The lower half of the robot's upper arm is a frame with two long sides. One side carries the elbow motor. You design the other, which ties the frame together; 100 a year.

Origin on the elbow axis, x up the arm, y across. All mating faces lie in one plane.
- Saddle round the motor: M3 threads at x = 26, y = ±17. The motor is 48 mm in diameter about the origin and must slide out past your part.
- Cross plate at the top: M3 threads at x = 139, y = ±13.5. Its end is 36 wide.
- The arm's cover needs an M3 thread at x = 126, y = 0, and leaves 4 mm of room outside the mating plane.

Twisting the forearm with 9 N m puts 200 N across this side, in its own plane, with both ends held square. Keep it light: the shoulder lifts it.

The load lies in the part's own plane, so a flat plate carries it well. I use 3 mm of 6061, which fits the 4 mm of room and still holds an M3 thread for the cover.

The shank is 36 mm wide, like the cross plate. Near the motor it widens to 48 mm to reach the saddle's screws, and ends in a cradle of radius 24.3, so the motor passes with 0.3 mm to spare.

A slot 18 mm wide and 71 mm long saves weight. It leaves two strips of 9 × 3 mm. Each takes 100 N over its 53 mm straight length: 100 × 26.5/40.5 mm³ = 65 MPa of bending. 6061-T6 yields at about 240 MPa.

All four fixing screws are countersunk, so their heads don't stand out. The outline, slot and countersinks are milled from plate, with 6.5 mm radii in the inside corners for the cutter.

The model, in build123d:

```python
"""Elbow stay."""

import math
from dataclasses import dataclass
from build123d import *

UPPER_ARM = 240
LEAD_IN = 0.4
SLIP = 0.04
THREAD_PITCH = {2: 0.4, 2.5: 0.45, 3: 0.5, 4: 0.7, 5: 0.8, 6: 1, 8: 1.25}
CLEARANCE = {2: 2.4, 2.5: 2.9, 3: 3.4, 4: 4.5, 5: 5.5, 6: 6.6, 8: 9}  # ISO 273, medium
SUNK_HEAD = 2.24  # ISO 10642, head over thread
PLATE = 5
LINK_FACE = 6
LINK = 6
LIP = 3
CRUSH = 0.03
MOTOR_FRONT, WINDING, WINDING_GAP = -21, 3.5, 0.5  # the stator's iron, and the potted coil heads at each end of it
SHIELD = 2


@dataclass(frozen=True)
class Drive:
    name: str
    d: float  # housing round the motor
    neck: float  # housing round the reducer
    bore: float  # crossed-roller bearing, 16 larger outside and 8 wide
    flange: float
    stator: float
    gap: float  # the stator's bore
    hub: float  # the rotor's bore
    stack: float
    modules: tuple  # of the first and the second gear stage
    nose_bearing: str  # the rotor's front bearing, in the carrier's hub
    mount: tuple  # screws into the housing: size, circle, count, first angle
    screw: int  # screws into the output
    screws: int
    output_circle: float
    pin: float
    key_hole: float  # reamed in the bulkhead for the ring gear's pins; the gear's rim alone centres it
    board: float
    posts: tuple  # angles of the board's posts
    phases: tuple  # the motor leads' pads on the board: x, spacing
    motor: tuple  # rated and peak torque, N m
    grams: tuple  # bearing, reducer, stator, rotor

    bearing = property(lambda s: s.bore + 16)
    rollers = property(lambda s: s.bore + 7)
    lip = property(lambda s: s.bore + 11)
    carrier = property(lambda s: s.output_circle + 1.5 * s.screw + 0.5)
    reducer = property(lambda s: s.bearing - 1)
    sun = property(lambda s: SUN_TEETH * s.modules[0])
    nose = property(lambda s: RING_TEETH * s.modules[0] + 3)
    key_circle = property(lambda s: s.reducer - s.pin - 2)
    mount_length = property(lambda s: PLATE + 2 * s.mount[0] + 1)
    shield = property(lambda s: s.d - 4)
    dish = property(lambda s: s.shield - 6)
    back = property(lambda s: MOTOR_FRONT - s.stack)
    shield_z = property(lambda s: s.back - WINDING - WINDING_GAP)
    end = property(lambda s: s.shield_z - SHIELD)
    post_circle = property(lambda s: s.board - 7)
    cap = property(lambda s: s.board + 5)


SMALL = Drive("Small", 48, 48, 20, 24, 43, 25, 18, 14, (0.3, 0.4), "683", (3, 42, 4, 45), 3, 4, 13, 2.5, 2.5, 42, (90, 270), (12, 5), (0.33, 0.8), (40, 70, 80, 18))
SUN_TEETH, RING_TEETH = 18, 72  # both stages, each with three planets of 27 teeth
SADDLE_SPAN = (9, 32)
SADDLE_SCREW = (17, 26)
STAY = 3
ARM_YAW_Z = -88
STRAP_HALF = 18
STRAP_HEAD = 25
STRAP_SCREW = 13.5
HEAD_HUB = 4
SLEEVE_SCREW_Z = -114
Z = Vector(0, 0, 1)
FRONT_VIEW = Plane.XZ
CUT = Mode.SUBTRACT
STANDING = (Align.CENTER, Align.CENTER, Align.MIN)


def outline(*corners):
    """A polygon; a corner's third number is its radius."""
    with BuildSketch() as sketch:
        points = [c[:2] for c in corners]
        clockwise = sum(a[0] * b[1] - a[1] * b[0] for a, b in zip(points, points[1:] + points[:1])) < 0
        Polygon(*(points[::-1] if clockwise else points), align=None)
        for x, y, radius in (c for c in corners if len(c) > 2):
            fillet(sketch.vertices().sort_by_distance((x, y, 0))[0], radius)
    return sketch.sketch


def panel(x0, x1, y0, y1, radius=0):
    return outline(*[(x, y, radius) if radius else (x, y) for x, y in ((x0, y0), (x1, y0), (x1, y1), (x0, y1))])


def rounds(*circles):
    """Circles (x, y, radius), each joined to the next by its tangents."""
    with BuildSketch() as sketch:
        for x, y, radius in circles:
            with Locations((x, y)):
                Circle(radius)
        for (x0, y0, r0), (x1, y1, r1) in zip(circles, circles[1:]):
            way, spread = math.atan2(y1 - y0, x1 - x0), math.acos((r0 - r1) / math.hypot(x1 - x0, y1 - y0))
            ends = ((x0, y0, r0, way - spread), (x1, y1, r1, way - spread), (x1, y1, r1, way + spread), (x0, y0, r0, way + spread))
            add(outline(*[(x + r * math.cos(a), y + r * math.sin(a)) for x, y, r, a in ends]))
    return sketch.sketch


def blend(*shapes, radius=0, less=()):
    """Sketches joined into one, with the cutter's radius in the inside corners."""
    with BuildSketch() as sketch:
        for shape in shapes:
            add(shape)
        for shape in less:
            add(shape, mode=CUT)
        if radius:
            face = sketch.face()
            fillet([v for v in sketch.vertices() if sum(face.is_inside((v.X + x, v.Y + y, 0)) for x, y in circle(0.4, 36, 3)) > 19], radius)
    return sketch.sketch


def circle(d, count, first=None):
    """The places on a bolt circle."""
    first = 180 / count if first is None else first
    return [polar(d / 2, first + 360 * k / count) for k in range(count)]


def slab(sketch, start, end, on=Plane.XY, mode=Mode.ADD):
    """Extrudes a sketch between two coordinates of the axis that its view looks along."""
    way = -1 if on is FRONT_VIEW else 1
    return extrude(on.offset(way * start) * sketch, abs(end - start), dir=on.z_dir * math.copysign(1, way * (end - start)), mode=mode)


def boss(at, along, d, length, mode=Mode.ADD):
    with Locations(Plane(Vector(at), z_dir=along)):
        Cylinder(d / 2, length, align=STANDING, mode=mode)


def hole(at, along, d, depth):
    boss(at, along, d, depth, CUT)


def mouth(at, along, d, wide):
    with Locations(Plane(Vector(at), z_dir=along)):
        Cone(wide / 2, d / 2, (wide - d) / 2, align=STANDING, mode=CUT)


def seat(at, along, d, depth):
    """A fine-bored seat with its lead-in."""
    hole(at, along, d, depth)
    mouth(at, along, d, d + 2 * LEAD_IN)


def countersunk(at, along, size, depth):
    hole(at, along, CLEARANCE[size], depth)
    mouth(at, along, CLEARANCE[size], SUNK_HEAD * size)


def tapped(at, along, size, depth, blind=True):
    hole(at, along, size, depth)
    if blind:
        hole(at, along, size - THREAD_PITCH[size], depth + 3 * THREAD_PITCH[size])


def mount_places(drive, stops=()):
    """The screws into a drive's housing, but for those at the angles of its stops."""
    _, d, count, first = drive.mount
    return [at for at in circle(d, count, first) if all(math.dist(at, polar(d / 2, angle)) > 1 for angle in stops)]


def stop_places(drive, stops):
    return [polar(drive.mount[1] / 2, angle) for angle in stops]


def drive_mount(drive, face, stops=()):
    """The bearing's recess with its lip, and the screw holes, of the plate that carries a drive."""
    seat(face.origin, face.z_dir, drive.bearing + SLIP, LIP - CRUSH)
    hole(face.origin, face.z_dir, drive.lip, PLATE)
    for x, y in mount_places(drive, stops):
        countersunk(face.from_local_coords((x, y, PLATE)), -face.z_dir, drive.mount[0], PLATE)
    for x, y in stop_places(drive, stops):
        hole(face.from_local_coords((x, y)), face.z_dir, CLEARANCE[drive.mount[0]], PLATE)


def cradle():
    """The saddle's end, in a drive's frame: it lies along +x."""
    return blend(panel(*SADDLE_SPAN, -SMALL.d / 2, SMALL.d / 2), less=[rounds((0, 0, SMALL.d / 2 + 0.3))])


SADDLE_HOLES = [(SADDLE_SCREW[1], way * SADDLE_SCREW[0]) for way in (1, -1)]
ELBOW_REACH = UPPER_ARM + ARM_YAW_Z - LINK_FACE - HEAD_HUB - LINK / 2


def strap_holes(reach):
    return [(reach, way * STRAP_SCREW) for way in (1, -1)]


reach = ELBOW_REACH
stop = None

carries = stop is not None
half, thick, end = STRAP_HEAD if carries else SMALL.d / 2, PLATE if carries else STAY, reach + 4
with BuildPart() as part:
    arm = outline((SADDLE_SPAN[1], -half), (SADDLE_SPAN[1] + 4, -STRAP_HALF), (end, -STRAP_HALF), (end, STRAP_HALF), (SADDLE_SPAN[1] + 4, STRAP_HALF), (SADDLE_SPAN[1], half))
    head = blend(rounds((0, 0, half)), panel(0, SADDLE_SPAN[1], -half, half)) if carries else cradle()
    slab(blend(head, arm, radius=6.5), 0, thick)
    if reach > 100:
        slab(rounds((50, 0, 9), (reach - 36, 0, 9)), 0, thick, mode=CUT)
        tapped((UPPER_ARM + SLEEVE_SCREW_Z, 0, thick), -Z, 3, thick, blind=False)
    if carries:
        drive_mount(SMALL, Plane.XY)
        for way in (1, -1):
            tapped((stop[0], way * stop[1], thick), -Z, 3, thick, blind=False)
    for x, y in SADDLE_HOLES + strap_holes(reach):
        countersunk((x, y, thick), -Z, 3, thick)

result = part.part
```
